- Outer skin of a powered partial-hand prosthesis, from the knuckles to 260 mm up the forearm; 100 a year, each for one wearer.
- Datum: knuckle line; angles run from the thumb side over the back.
- It lies on a rigid cup round the hand, 77 x 44 mm at 48 mm, and on a lined limb, about 74 x 49 mm at 90 mm and 86 x 69 mm at 235 mm.
- It must cover a battery guard of 54 x 34 x 16 mm, sunk 3 mm into the lining (218 mm, -14 degrees), a controller case of 55 x 37 x 10 mm (197 mm, -102 degrees), a switch box of 22 x 14 x 6 mm (225 mm, 70 degrees), two electrodes 7 mm high (172 mm, 104 degrees; 169 mm, -53 degrees), and the leads between them and from the fingers.
- Switch, charge port and buzzer need openings.
- Held by M3 screws on 4.5 mm barrels at 93, 159 and 221 mm (127, 120, 126 degrees), and by one M3 screw under the palm at 18 mm.
- The bare thumb, 26 x 22 mm, passes through at 51 mm.
- The wrist bends 50 degrees; the wearer closes the skin with one hand.
- Hoods of the fingers turn close under its front edge.

The skin has to bend with the wrist and still carry pockets for hard boxes, so it is silicone, pressed and cured in shells printed for the wearer. A rigid shell would block the wrist.

The wall is 2 mm. It rises into pockets over guard, case and switch, and into ridges that are hollow inside and serve as cable ways. Toward the front edge it thins to 1.3 mm, to clear the turning hoods.

A slit 10 mm wide runs from 72 mm out through the rim, so the narrow wrist opens for donning. It lies at 168 degrees, on the little-finger side, where bending toward the palm stretches it least. Under its lips a rebate 28.6 mm wide takes a bonded zip, 9 mm on each side.

The thumb passes through a flared lip with an opening of 29 x 24 mm. At the front the lip's mouth lies up to 4 mm under the skin's outside. A cut that ended at the mouth would leave skin across about 8 mm of the length, and 21 mm for a thumb of 26 mm, so the cut runs on 5 mm past the mouth, along the thumb's axis.

CAD program (CadQuery, mm):

```python
"""Socket. Y runs up the arm from the knuckle line, X toward the thumb, Z toward the back; the knuckle line lies at about Z = 43."""

import math
import cadquery as cq

WALL = 2
BOND = 0.1
SOCKET_ROWS = [  # y, little-finger side, thumb side, palm, widest level, back, fullness of the back and of the palm (2 is an ellipse)
    (-4, -43.5, 46.5, 24, 46, 68, 5, 6), (13, -43.5, 44.5, 23, 45.5, 68, 4.8, 6), (30, -42, 40.5, 22.5, 45.5, 69, 3.6, 5.5),
    (48, -41.5, 40, 21, 45.5, 69, 3, 3.4), (64, -39.5, 40.5, 15, 44, 69, 2.7, 2.8), (76, -39.5, 38, 14, 43, 69.2, 2.6, 2.6),
    (90, -45, 33, 15, 43, 68.5, 2.3, 2.4), (110, -55, 26, 16.5, 43, 69.5, 2.2, 2.3), (123, -61.5, 16.5, 16, 43.5, 71, 2.1, 2.2),
    (133, -66.5, 10, 15, 43.5, 72, 2.1, 2.2), (147, -72.5, 4.5, 13, 43, 73.5, 2.1, 2.3), (166, -79.5, 1.5, 11.5, 43, 76.5, 2.1, 2.5),
    (205, -91.5, -4, 11, 42, 81, 2.15, 2.6), (235, -99, -9, 10.5, 42, 83.5, 2.2, 2.6), (268, -105, -14, 8, 42, 84, 2.2, 2.5)]
FLEXOR, EXTENSOR, JUNCTION = (169, -53), (172, 104), (166, 71)
RIDGES = {  # fullness, and the path: y, angle, half width at the foot, height
    "main": (3.4, [(46, 76, 11, 7), (62, 81, 10, 6.5), (80, 84, 9.5, 6.5), (110, 80, 9.5, 6.5), (140, 73, 9.5, 7), (*JUNCTION, 9.5, 7)]),
    "supply": (3.4, [(*JUNCTION, 8.5, 5), (187, 74, 8, 4.5), (214, 71, 8, 5)]),
    "spur": (3.8, [(*JUNCTION, 9, 6.5), (167, 91, 9, 6.5), (*EXTENSOR, 13, 7)]),
    "branch": (3.4, [(*JUNCTION, 9.5, 6.5), (171, 50, 9.5, 6), (169, 25, 9.5, 7), (165, 0, 10, 8.5), (163, -24, 10, 7), (157, -50, 10, 6)]),
    "switch pocket": (5, [(218, 75, 11, 7.5), (220, 66, 11, 7.5), (233, 66, 11, 7), (232, 73, 11, 7), (218, 75, 11, 7.5)]),
    "battery pocket": (3.8, [(y, angle, 18, height) for y, angle, height in (
        (198, 0, 13.6), (239, 0, 13.4), (239, -32, 14.5), (198, -33, 14.5), (198, 0, 13.6), (198, -14, 14), (239, -14, 14))]),
    "pocket shoulder": (2, [(205, 28, 16, 4), (244, 30, 18, 6), (243, 15, 20, 10), (241, 0, 18, 9), (205, 2, 22, 6), (205, 14, 24, 6), (238, 14, 22, 9)]),
    "battery lead": (3, [(168, -12, 10, 6), (195, -17, 9, 7)]),
    "plug bay": (4, [(186, -22, 12, 7), (180, -40, 18, 7), (*FLEXOR, 22, 7), (162, -80, 21, 7), (162, -116, 21, 7), (175, -70, 18, 7),
                     (200, -56, 20, 9), (226, -58, 20, 9.5)]),
    "controller pocket": (5, [(179, -90, 24, 10.4), (218, -90, 24, 10.2), (213, -115, 24, 11), (175, -117, 24, 11.8), (179, -90, 24, 10.4)]),
    "outer web": (2, [(-4, 137, 8, -4), (6, 136, 8, -3.5), (28, 132, 8, 0)]),
    "middle web": (2, [(-4, 90, 11, -4.5), (6, 90, 11, -4), (30, 90, 9, 0)]),
    "inner web": (2, [(-4, 44, 8, -4), (6, 45, 8, -3.5), (26, 48, 8, 0)]),
}
SEAMS = {  # where the sheets of silicone meet, on the outside only; paths as for the ridges
    "wrist": (2, [(115, 60, 4, -0.2), (114, 54, 4, -0.7), (112, 46, 4, -0.7), (110, 38, 4, -0.7), (108, 15, 4, 0)]),
    "fairing": (2, [(86, 158, 6, 0), (92, 148, 6, -0.2), (101, 133, 6, -0.4), (106, 107, 6, -0.3)]),
    "switch pocket": (2, [(223, 54, 4, -0.2), (240, 54, 4, -0.6), (256, 56, 4, -0.2)]),
    "battery pocket": (2, [(240, 41, 4, 0), (233, 38, 4, -0.5), (217, 27, 4, -0.6), (199, 12, 4, -0.5), (184, 4, 4, 0)]),
}
SECTION_ANGLES = [*range(-156, 162, 3), *range(162, 204, 6)]
SCALLOPS = [(-46, 7), (-32.3, 9.5), (-20.5, 3), (-10.4, 5), (1, 1), (14, 3.6), (23.5, 2), (34, 5.6), (49, 5)]  # the fairing's edge from above
SCALLOP_Z, SCALLOP_RAKE = 66, 0.22
LIP_T, LIP_L = 1.3, 22  # the fairing thins toward its edge, to clear the hoods
RIM = [(-110, 217), (-66, 242), (-30, 257.5), (12, 259)]  # from above: a line, then an arc
THUMB = cq.Plane(origin=(42, 51, 37), xDir=(0.32, 0.95, 0), normal=(0.95, -0.32, -0.35))
THUMB_ROWS = [(-21, 16.5, 14), (-10, 16.5, 14), (-4, 16.8, 14.3), (0, 18, 15.5)]  # the flared lip: along its axis, half length, half height
THUMB_CUT = 5  # the opening runs on so far past the lip's mouth, which at the front lies up to 4 mm under the skin's outside
ANCHORS = [(93, 127), (159, 120), (221, 126)]
ANCHOR_HEAD_D = 7
ANCHOR_BARREL_D = 4.5
ANCHOR_GRIP = 1.2
ZIP_ANGLE = 168
ZIP_START = 72
ZIP_END = 224
ZIP_SLIT = 10
ZIP_TAPE_W = 28
ZIP_TAPE = (1.2, 1.7)
LINER_DEPTH = WALL + BOND
TONGUE_SCREW = (18, -87)
BUZZER_AT = (12.7, -11.6)
SOUND_HOLE_D = 3
CASE_SITE = (197, -102)
CASE_H = 9.8
SWITCH_SITE = (225, 70)
PORT, PORT_D, PORT_L = cq.Plane(origin=(7.5, 3, 3), normal=(-0.1, 0.96, 0.26)), 6.5, 11
KNOB = cq.Vector(-3, 10, 3.8)


def polar(radius, angle):
    return radius * math.cos(math.radians(angle)), radius * math.sin(math.radians(angle))


def between(rows, x):
    """The sizes of a table at x, on curves that pass through its rows and never overshoot them."""
    k = min(max(sum(r[0] <= x for r in rows) - 1, 0), len(rows) - 2)
    step = rows[k + 1][0] - rows[k][0]
    t = (x - rows[k][0]) / step

    def slope(j, i):
        p, q = ((rows[n + 1][i] - rows[n][i]) / (rows[n + 1][0] - rows[n][0]) for n in (max(j - 1, 0), min(j, len(rows) - 2)))
        return 2 * p * q / (p + q) if p * q > 0 else 0

    return [(1 - t) ** 2 * ((1 + 2 * t) * rows[k][i] + t * step * slope(k, i))
            + t * t * ((3 - 2 * t) * rows[k + 1][i] + (t - 1) * step * slope(k + 1, i)) for i in range(1, len(rows[0]))]


def plateau(off, half, power=6):
    """1 in the middle, falling smoothly to 0 beyond half to either side."""
    return 1 / (1 + (off / half) ** power)


def on_arm(y, angle):
    """A point of the socket's outside, without its ridges."""
    x0, x1, z0, level, z1, back, palm = between(SOCKET_ROWS, y)
    c, s = polar(1, angle)
    n, height = (back, z1 - level) if s > 0 else (palm, level - z0)
    r = ((2 * abs(c) / (x1 - x0)) ** n + (abs(s) / height) ** n) ** (-1 / n)
    return cq.Vector((x0 + x1) / 2 + r * c, y, level + r * s)


def outward(y, angle):
    """The point there, the way out within its section, and how much the wall's slope along the arm widens a cut through it."""
    round_it, along = on_arm(y, angle + 0.5) - on_arm(y, angle - 0.5), on_arm(y + 3, angle) - on_arm(y - 3, angle)
    normal = cq.Vector(round_it.z, 0, -round_it.x).normalized()
    return on_arm(y, angle), normal, math.hypot(1, along.dot(normal) / 6)


def under_skin(y, angle, depth):
    at, normal, slope = outward(y, angle)
    return at - normal * (depth * slope)


def site(y, angle, depth):
    """A plane at a depth under the socket's outside: Z out, X up the arm."""
    round_it, along = on_arm(y, angle + 2) - on_arm(y, angle - 2), on_arm(y + 3, angle) - on_arm(y - 3, angle)
    normal = along.cross(round_it).normalized()
    return cq.Plane(origin=on_arm(y, angle) - normal * depth, xDir=along, normal=normal)


RIDGE_PATHS, SEAM_PATHS = ([(fullness, [(on_arm(y, angle).toTuple(), width, height) for y, angle, width, height in path]) for fullness, path in table.values()]
                           for table in (RIDGES, SEAMS))
SOCKET_SEATS = [site(*at, LINER_DEPTH - ANCHOR_GRIP) for at in ANCHORS]  # where a screw's head meets its anchor
TONGUE_SEAT = cq.Plane(origin=under_skin(*TONGUE_SCREW, LINER_DEPTH + BOND), xDir=(1, 0, 0), normal=(0, 0, -1))
PALM_SEAT = cq.Plane(origin=TONGUE_SEAT.toWorldCoords((0, 0, ANCHOR_GRIP)), xDir=(1, 0, 0), normal=(0, 0, -1))
CASE_SEAT = site(*CASE_SITE, LINER_DEPTH + 0.5)
SWITCH_SEAT = site(*SWITCH_SITE, LINER_DEPTH)


def ridge_height(at, depth):
    """How far the ridges, pockets, webs and seams lift the wall at a point; where they meet they blend."""
    heights, narrower = [], 0.8 * depth
    for fullness, path in RIDGE_PATHS + ([] if depth else SEAM_PATHS):
        most = 0
        for (a, w0, h0), (b, w1, h1) in zip(path, path[1:]):
            t = min(max(sum((p - u) * (v - u) for p, u, v in zip(at, a, b)) / math.dist(a, b) ** 2, 0), 1)
            off = math.dist(at, [u + t * (v - u) for u, v in zip(a, b)]) / (w0 + t * (w1 - w0) - narrower * (h0 > 0))
            if off < 1:
                most = max(most, (h0 + t * (h1 - h0)) * (1 - off ** fullness) ** 2, key=abs)
        heights.append(most)
    return sum(h ** 8 for h in heights if h > 0) ** (1 / 8) + min(heights)


def ring_of(points, angles):
    return cq.Wire.assembleEdges([cq.Edge.makeSpline(points, periodic=True, parameters=[*angles, angles[0] + 360])])


def socket_body(depth):
    """The socket's outside (depth 0) or its room (depth WALL), whose ridges are the cable ways."""
    sections = []
    for y in range(SOCKET_ROWS[0][0], SOCKET_ROWS[-1][0] + 1, 2):
        spots = [(*outward(y, angle), 1 - (1 - LIP_T / WALL) * plateau(y, LIP_L) * plateau(angle - 90, 110, 16)) for angle in SECTION_ANGLES]
        sections.append(ring_of([at + normal * (ridge_height(at.toTuple(), depth) - depth * slope * lip) for at, normal, slope, lip in spots], SECTION_ANGLES))
    return cq.Solid.makeLoft(sections)


def thumb_body(less=0.0):
    """The lip round the wearer's thumb, or with less, the opening through it."""
    rows = [(d - 2 * bool(less) * (d == THUMB_ROWS[0][0]) + 0.3 * bool(less), a - less, b - less) for d, a, b in THUMB_ROWS]
    if less:
        rows.append((THUMB_CUT, *rows[-1][1:]))
    return cq.Solid.makeLoft([cq.Wire.makeEllipse(a, b, THUMB.toWorldCoords((0, 0, d)), THUMB.zDir, THUMB.xDir) for d, a, b in rows])


def anchor_hole(seat, d=ANCHOR_BARREL_D):
    head = cq.Workplane(seat).circle(ANCHOR_HEAD_D / 2).extrude(3)
    return head.union(cq.Workplane(seat).circle(d / 2).extrude(-2.2))


def beyond_rim():
    return (
        cq.Workplane("XY", origin=(0, 0, -10))
        .moveTo(*RIM[1])
        .threePointArc(*RIM[2:])
        .lineTo(RIM[-1][0], 280)
        .lineTo(RIM[0][0], 280)
        .lineTo(*RIM[0])
        .close()
        .extrude(110)
    )


def before_fairing():
    outline = cq.Workplane("XY", origin=(0, 0, SCALLOP_Z)).moveTo(*SCALLOPS[0])
    for middle, end in zip(SCALLOPS[1::2], SCALLOPS[2::2]):
        outline = outline.threePointArc(middle, end)
    outline = outline.lineTo(SCALLOPS[-1][0], -30).lineTo(SCALLOPS[0][0], -30).close()
    face = cq.Face.makeFromWires(outline.val())
    rake = cq.Vector(0, SCALLOP_RAKE, -1).normalized() * 50
    return cq.Workplane(obj=cq.Solid.extrudeLinear(face, rake)).union(cq.Solid.extrudeLinear(face, rake * -1))


def strip(start, end, width, top, bottom, angle=ZIP_ANGLE):
    """A strip along the arm, between two depths under the socket's outside."""
    sections, count = [], round((end - start) / 4.2)
    for k in range(count + 1):
        y = start + (end - start) * k / count
        half = width / 2 / (on_arm(y, angle + 0.5) - on_arm(y, angle - 0.5)).Length
        over, under = ([under_skin(y, angle + s * half, depth) for s in (-1, -0.5, 0, 0.5, 1)] for depth in (top, bottom))
        sections.append(cq.Wire.assembleEdges([
            cq.Edge.makeSpline(over, parameters=list(range(5))), cq.Edge.makeLine(over[-1], under[-1]),
            cq.Edge.makeSpline(under[::-1], parameters=list(range(5))), cq.Edge.makeLine(under[0], over[0])]))
    return cq.Solid.makeLoft(sections)


def socket_outside():
    """The socket with its edges and openings, before it is hollowed."""
    outside = (
        cq.Workplane(obj=socket_body(0))
        .union(thumb_body())
        .cut(beyond_rim())
        .cut(before_fairing())
        .cut(thumb_body(WALL))
        .cut(strip(ZIP_START, ZIP_END + 12, ZIP_SLIT, -3, WALL + 2))
    )
    for seat in SOCKET_SEATS:
        outside = outside.cut(anchor_hole(seat))
    outside = outside.cut(anchor_hole(PALM_SEAT, 3))

    port = cq.Workplane(PORT).circle(PORT_D / 2).extrude(PORT_L)
    knob = cq.Workplane("XY").box(8, 9, 4.4).translate(KNOB + cq.Vector(1, 1.5, 0))
    for opening in (port, knob):
        outside = outside.cut(cq.Workplane(obj=opening.val().moved(cq.Location(SWITCH_SEAT))))

    vent = cq.Workplane(CASE_SEAT).workplane(offset=CASE_H).moveTo(*BUZZER_AT).circle(SOUND_HOLE_D / 2).extrude(8)
    return outside.cut(vent)


def zip_rebate():
    """The zip's tape is bedded in silicone adhesive under the lips of the slit, 9 mm on each side"""
    return strip(ZIP_START - 5.5, ZIP_END + 14, ZIP_TAPE_W + 0.6, ZIP_TAPE[0] - BOND / 2, WALL + 1)


result = socket_outside().cut(socket_body(WALL)).cut(zip_rebate())
```
